Five plastic component tubes lie side by side in a vibrating feeder track. This part holds them down and is taken off by hand whenever a tube is changed.

- The track is 58 mm wide. The tubes are 8 mm wide, 9.6 mm apart and centred on it; they stand 1 mm above its top.
- M3 threads in the track lie 26 mm to either side of the middle. Thumb screws with 12 mm heads go into them, and finger force gives about 50 N each.
- A 2 mm rubber pad is glued underneath and evens out the tubes' heights.
- All five tubes must be held, the middle one included.
- Along the tubes, 10 mm is free.
- The pick-up head passes above, so the part must add no more than 3 mm over the pad.
- We need 400 a year.

The strip is pulled down at its ends and pushed up by the tubes between, so its stiffness decides whether the middle tube is held. I take 100 N spread over the 52 mm between the screws.

With stainless 304, 8 mm wide and 2 mm thick, the moment is 100 x 52 / 8 = 650 N mm and the stress 650 / (8 x 2² / 6) = 122 MPa. The middle rises by about 0.2 mm, which the rubber pad takes up. At 1 mm thick the stress would be four times as high, about 490 MPa, and the strip would stay bent.

It is a flat laser-cut blank, 58 mm long like the track is wide, with two 3.4 mm holes and 1 mm corner radii. The blank is tumbled, since fingers handle it at every change of tubes. Stainless needs no coating that this handling would wear off.

CAD program (OpenSCAD, mm):

```openscad
// Tube clamp.

$fn = 96;

eps = 0.01;

clear_3 = 3.4;  // ISO 273 medium

stick = [58, 50, 13];
tube_clamp = [stick[0], 8];
tube_clamp_t = 2;
tube_clamp_screws = 52;
corner_r = 1;

module pane(size, r) {
    offset(r)
        square([size[0] - 2 * r, size[1] - 2 * r], center = true);
}

difference() {
    linear_extrude(tube_clamp_t)
        pane(tube_clamp, corner_r);

    for (s = [-1, 1])
        translate([s * tube_clamp_screws / 2, 0, -eps])
            cylinder(d = clear_3, h = tube_clamp_t + 2 * eps);
}
```
